The top edge of a cloth calf wrap rubs below the knee and would fray. A strip has to finish it.

- The wrap's outer face is a cone. Its radius is 68 mm at 300 mm above the ankle joint, and it narrows upward by 8 degrees.
- Its top edge is at 400 mm and runs from -177 to 177 degrees, measured from the middle of the back.
- On the same face lies a closing tab, 1.5 mm thick, whose top edge is at 392 mm. The strip may not lie on it.
- It must take a row of stitches and bend with the wrap.
- Sweat, and daily dressing.
- 20 a year.

Between the tab and the top edge there are 8 mm. I use 6 mm of them, from 394 to 400 mm, which takes a row of stitches and leaves 2 mm clear of the tab.

The strip is 1.5 mm fabric, as thick as the tab beside it, so the wrap has no high ridge at its rim. It follows the whole edge, from -177 to 177 degrees, and stops at the front opening so that the wrap can still spread.

A straight tape would pucker on a cone. I cut the strip as a slightly curved blank, by laser, and it then lies flat against the wrap along both of its edges.

The strip covers only the outer face and ends level with the wrap's top edge, so a straight row alone would leave the cut edge bare along its whole length, and it would fray. I therefore overlock strip and wrap together there: the stitch passes over the edge and reaches 4 mm down, to 396 mm. The straight row runs below it, 1.5 mm above the strip's lower edge. Both are sewn before the wrap's foam liner goes in, so the needle has only 3 mm of cloth to pass.

The part in build123d (millimetres):

```python
"""Binding."""

import math
from build123d import *

RIGHT = 1
CALF_Z = 300
CALF_R = 68
UPPER = (CALF_Z, CALF_R, -8)
CLOTH = 1.5
WRAP_TOP = 400
WRAP_SPAN = (-177, 177)
BINDING_W = 6  # the upper 4 for the overlock stitch over the wrap's edge, the rest for the straight row


def sind(angle):
    return math.sin(math.radians(angle))


def cosd(angle):
    return math.cos(math.radians(angle))


def tand(angle):
    return math.tan(math.radians(angle))


def on_tier(tier, lift, azimuth, z):
    """A point of the wrap, about its own axis."""
    z0, r0, slope = tier
    r = r0 + (z - z0) * tand(slope) + lift / cosd(slope)
    return Vector(r * sind(azimuth), -r * cosd(azimuth), z)


def stencil(tier, corners, side):
    """An outline on the wrap, drawn out from its axis."""
    middle = side * (min(a for a, _ in corners) + max(a for a, _ in corners)) / 2
    plane = Plane((0, 0, 0), x_dir=(cosd(middle), sind(middle), 0), z_dir=(sind(middle), -cosd(middle), 0))
    with BuildPart() as prism:
        with BuildSketch(plane) as shape:
            Polygon(*((on_tier(tier, 0, side * a - middle, z).X, z) for a, z in corners), align=None)
            fillet(shape.vertices(), 4)
        extrude(amount=2 * CALF_R, dir=plane.z_dir)
    return prism.part


def panel_face(tier, lift, span, heights, side=RIGHT, windows=(), outline=None):
    """The outer face of a cloth panel: a cone, so that it can be cut flat."""
    start = min(side * a for a in span)
    face = Face.revolve(Edge.make_line(*(on_tier(tier, lift, start, z) for z in heights)), span[1] - span[0], Axis.Z)
    for corners in windows:
        face = face.cut(stencil(tier, corners, side)).faces()[0]
    return face.intersect(stencil(tier, outline, side)).faces()[0] if outline else face


def panel(thick, *shape, **more):
    face = panel_face(*shape, **more)
    with BuildPart() as cloth:
        thicken(face, amount=thick, normal_override=-Vector(face.center().X, face.center().Y, 0))
    return cloth.part


result = panel(CLOTH, UPPER, CLOTH, WRAP_SPAN, (WRAP_TOP - BINDING_W, WRAP_TOP))
```
